Holds a mower's blade motor and sets the cutting height when the owner turns it. z is measured up from the blades' underside.

- Motor: 57 × 52 mm, mounting face at z 30, shaft down; 22 mm pilot, four M4 threads on a 32 mm circle. No water may pass its face.
- Guard and hand wheel: fixed below, at z 19, by four screws at radius 28.2.
- Surrounding drum: bore radius 39.3 to 40.2. Three helical ribs, 3.5 mm thick, lead 120 mm, stand in to radius 33.9. They rise anticlockwise, seen from above; in the second-highest position their middle is at z 65 at 0° (+x), 120° and 240°.
- The drum has upright V-flutes to radius 41, 30° apart, for four heights; flanks 30° on the anticlockwise side and 55° on the other. Those for the second-highest position are at 106°, 226° and 346°.
- A ring below, of bore radius 33.8, lets the cup pass.
- Must hold each height against 80 N upward at radius 107, and 0.25 N m from the motor.
- Moulding tools have no unscrewing cores.
- 100,000 a year.

A lead of 120 mm gives 10 mm of height for each 30° of turn, but slopes at about 28°, so the thread can't hold itself: 80 N upward tries to turn the cup with up to 80 × 0.12 / 2π = 1.5 N m. Holding is a separate job.

Three spring arms do it. Each is 2.6 mm thick and 11 mm high, with about 21 mm from root to nose, and clicks 1 mm into a flute. The noses copy the flutes' flanks. The cup's wall is cut down behind each arm to let it bend. The holding torque is to be tested.

The thread is only six short lugs, three above the drum's ribs and three below, at different angles, so that the mould can open straight. Above each lug the mould's upper half shapes the outside of the wall. If the wall widened upward there as it does elsewhere, it would catch by 0.10 to 0.16 mm. So above the lugs, and in the narrow gap between each two neighbours, it leans inward by 0.5°, which takes 0.34 mm off it at the rim.

The wall is 2.4 mm and the floor 3 mm, with an O-ring groove under the motor's face. Four bosses below the floor take the guard's screws. Glass-filled nylon gives the arms their strength and holds the motor firmly.

CAD program (FreeCAD, mm):

```python
"""Motor cup."""

import math

import FreeCAD as App
import Part
from FreeCAD import Vector

WALL = 3
CLEAR = 4.5
SMALL_BOSS = 6
SMALL_PILOT = 2.3
GUARD_Z = 19
GUARD_SCREW_R = 28.2
CUP_R, CUP_WALL, CUP_FLOOR, CUP_TOP = 33.5, 2.4, 27, 81
BLADE_MOTOR_PCD = 32
LEAD, THREAD_Z, THREAD_T, THREAD_PLAY, THREAD_LUG = 120, 65, 3.5, 0.25, 8  # three-start thread
DETENT_ARM, DETENT_Z, DETENT_APEX = (35, 37.6), (69.5, 80.5), 40.9  # radii of the three spring arms, their height, point of their noses
DETENT_RAMP, DETENT_FLANK = 30, 55  # slopes of a nose: toward the arm's free end, toward its root
DETENT_FOOT, DETENT_ROOT, DETENT_NOSE, DETENT_END = 67, 73, 106, 109.5  # angles along an arm
DRUM_BORE = 39.3
MOTOR_RING, RING_GROOVE = (44, 2), (2.7, 1.5)  # O-ring under the blade motor; width and depth of its groove

ORIGIN, AXIS = Vector(0, 0, 0), Vector(0, 0, 1)


def tan(degrees):
    return math.tan(math.radians(degrees))


def cos(degrees):
    return math.cos(math.radians(degrees))


def polar(r, degrees):
    return r * cos(degrees), r * cos(degrees - 90)


def outline(corners, grow=0.0, z=0.0):
    """A polygon of corners (x, y, radius), anticlockwise, offset outward by grow."""
    points, bends, edges = [Vector(x, y, z) for x, y, _ in corners], [], []
    for k, point in enumerate(points):
        a = (point - points[k - 1]).normalize()
        b = (points[(k + 1) % len(points)] - point).normalize()
        turn = math.atan2(a.cross(b).z, a.dot(b))
        corner = point + Vector(a.y + b.y, -a.x - b.x, 0) * (grow / (1 + a.dot(b)))
        radius = corners[k][2] and max(corners[k][2] + grow * math.copysign(1, turn), 0.3)
        reach = radius * math.tan(abs(turn) / 2)
        middle = corner + (b - a).normalize() * (radius / math.cos(turn / 2) - radius)
        bends.append((corner - a * reach, middle, corner + b * reach))
    for (start, middle, end), (following, _, _) in zip(bends, bends[1:] + bends[:1]):
        if (end - start).Length > 1e-6:
            edges.append(Part.Arc(start, middle, end).toShape())
        if (following - end).Length > 1e-6:
            edges.append(Part.LineSegment(end, following).toShape())
    return Part.Wire(edges)


def prism(corners, z0, z1, draft):
    """The outline at z0, drawn to z1 and narrowing by the draft."""
    return Part.makeLoft([outline(corners, 0, z0), outline(corners, -abs(z1 - z0) * tan(draft), z1)], True, True)


def post(r, d, z0, z1, draft=0.5):
    """A round post or core pin of diameter d at z0, narrowing toward z1, at radius r on +x."""
    height = z1 - z0
    return Part.makeCone(d / 2, d / 2 - height * tan(draft), height, Vector(r, 0, z0))


def turned(profile):
    """A body of revolution about z from corners (r, z). Its seam lies at 45 degrees, clear of lugs and arms."""
    points = [Vector(r, 0, z) for r, z in profile]
    face = Part.Face(Part.makePolygon(points + points[:1]))
    return face.revolve(ORIGIN, AXIS, 360).rotated(ORIGIN, AXIS, 45)


def pilot(r, z0, z1, d):
    """The cored hole of a screw boss, with a lead-in at its mouth z0."""
    foot = d / 2 - (z1 - z0) * tan(0.5)
    profile = [(0, z0 - 1), (d / 2 + 0.4, z0 - 1), (d / 2 + 0.4, z0), (d / 2, z0 + 0.4), (foot, z1), (0, z1)]
    return turned(profile).translated(Vector(r, 0, 0))


def around(shape, count, start=0.0):
    return [shape.rotated(ORIGIN, AXIS, start + k * 360 / count) for k in range(count)]


def thread(r0, r1, a0, a1, z0, z1):
    """A stretch of the height thread from angle a0 to a1, whose faces lie at z0 and z1 where it crosses +x."""
    count = max(round((a1 - a0) / 10), 2)
    sections = []
    for k in range(count + 1):
        a = a0 + (a1 - a0) * k / count
        points = [Vector(*polar(r, a), z + a * LEAD / 360) for r, z in ((r0, z0), (r1, z0), (r1, z1), (r0, z1))]
        sections.append(Part.makePolygon(points + points[:1]))
    return Part.makeLoft(sections, True)


def detent_nose(tip):
    """A wedge that points along +x, rounded at its tip. Raising the cut pushes the arm nose first, so that side is a flat ramp, on which it can't jam."""
    return [(DETENT_APEX, 0, tip), (DETENT_APEX - 4, 4 / tan(DETENT_RAMP), 0), (DETENT_APEX - 4, -4 / tan(DETENT_FLANK), 0)]


MOTOR_FACE = CUP_FLOOR + WALL


def cup_lugs(r1):
    """One lug rides on each rib of the drum, and one runs under it."""
    near = THREAD_T / 2 + THREAD_PLAY
    lugs = [(-THREAD_LUG, -1, THREAD_Z + near), (1, THREAD_LUG, THREAD_Z - near - THREAD_T)]
    return [lug for a0, a1, z in lugs for lug in around(thread(CUP_R - 1, r1, a0, a1, z, z + THREAD_T), 3)]


def ring(r0, r1, z0, z1, draft):
    """It narrows downward by the draft."""
    lean = (z1 - z0) * tan(draft)
    return turned([(r0 + lean, z0), (r1 - lean, z0), (r1, z1), (r0, z1)])


def wedge(r0, r1, a0, a1, z0, z1, draft):
    """The space between two angles, which narrows downward by the draft and holds the radii r0 to r1."""
    return prism([(*polar(r, a), 0) for r, a in ((r0 / 2, a0), (2 * r1, a0), (2 * r1, a1), (r0 / 2, a1))], z1, z0, draft)


def sector(r0, r1, a0, a1, z0, z1, draft):
    """It narrows downward by the draft."""
    return ring(r0, r1, z0, z1, draft).common(wedge(r0, r1, a0, a1, z0, z1, draft))


def detent_windows():
    """The cup's wall is cut down behind each spring arm."""
    return around(sector(CUP_R - CUP_WALL - 1, CUP_R + 0.5, DETENT_ROOT, DETENT_END + 1, DETENT_Z[0] - 1, CUP_TOP + 1, 0.6), 3)


def detent_arms():
    """Three spring arms, each with its nose and the root that ties it to the cup's wall."""
    nose = prism(detent_nose(0.6), DETENT_Z[1], DETENT_Z[0], 0.6).rotated(ORIGIN, AXIS, DETENT_NOSE)
    root = sector(CUP_R - CUP_WALL + 1, DETENT_ARM[1] - 1, DETENT_FOOT - 3, DETENT_ROOT - 0.3, *DETENT_Z, 0.6)
    arm = ring(*DETENT_ARM, *DETENT_Z, 0.6).fuse([nose, root]).removeSplitter()
    # One wedge trims arm, nose and root to common end faces
    arm = arm.common(wedge(DETENT_ARM[0], DETENT_APEX, DETENT_FOOT, DETENT_END, *DETENT_Z, 0.6))
    return around(arm, 3)


def lug_reliefs():
    """Above the lugs the mould's upper half shapes the wall, which leans inward there to let it go; each relief begins within its two lugs."""
    near, edge = THREAD_T / 2 + THREAD_PLAY, THREAD_LUG + 0.4
    relief = sector(CUP_R - 0.35, CUP_R + 1, -edge, edge, THREAD_Z - near, CUP_TOP + 1, 0.5)
    return around(relief.cut(sector(CUP_R - 1, CUP_R + 2, -edge - 1, 0, THREAD_Z - near - 1, THREAD_Z + near, -3)), 3)


def make_motor_cup():
    foot, inner = CUP_R - (CUP_TOP - GUARD_Z) * tan(0.5), CUP_R - CUP_WALL
    cup = turned([
        (inner - 0.3, GUARD_Z), (foot - 0.6, GUARD_Z), (foot, GUARD_Z + 1.5), (CUP_R, CUP_TOP), (inner, CUP_TOP),
        (inner - 0.5, MOTOR_FACE), (11.1, MOTOR_FACE), (11.1, CUP_FLOOR), (inner - 0.4, CUP_FLOOR),
    ])
    cup = cup.fuse(around(post(GUARD_SCREW_R, SMALL_BOSS, GUARD_Z, CUP_FLOOR + 1, -0.5), 4, 45)).removeSplitter()
    cup = cup.cut(lug_reliefs())
    cup = cup.fuse(cup_lugs(DRUM_BORE - 0.4)).removeSplitter()
    cup = cup.cut(detent_windows())
    # Three arms click 1 mm deep into the drum's flutes, and hold the height against weight, blade motor and a skid that drags
    cup = cup.fuse(detent_arms()).removeSplitter()
    r, width, depth = MOTOR_RING[0] / 2, *RING_GROOVE
    groove = turned([(r, MOTOR_FACE - depth), (r + width, MOTOR_FACE - depth), (r + width, MOTOR_FACE + 1), (r, MOTOR_FACE + 1)])
    guard_holes = around(pilot(GUARD_SCREW_R, GUARD_Z, CUP_FLOOR + 1, SMALL_PILOT), 4, 45)
    motor_holes = around(post(BLADE_MOTOR_PCD / 2, CLEAR, CUP_FLOOR - 1, MOTOR_FACE + 1), 4)
    return cup.cut([groove] + guard_holes + motor_holes).removeSplitter()


result = make_motor_cup()
Part.show(result)
```
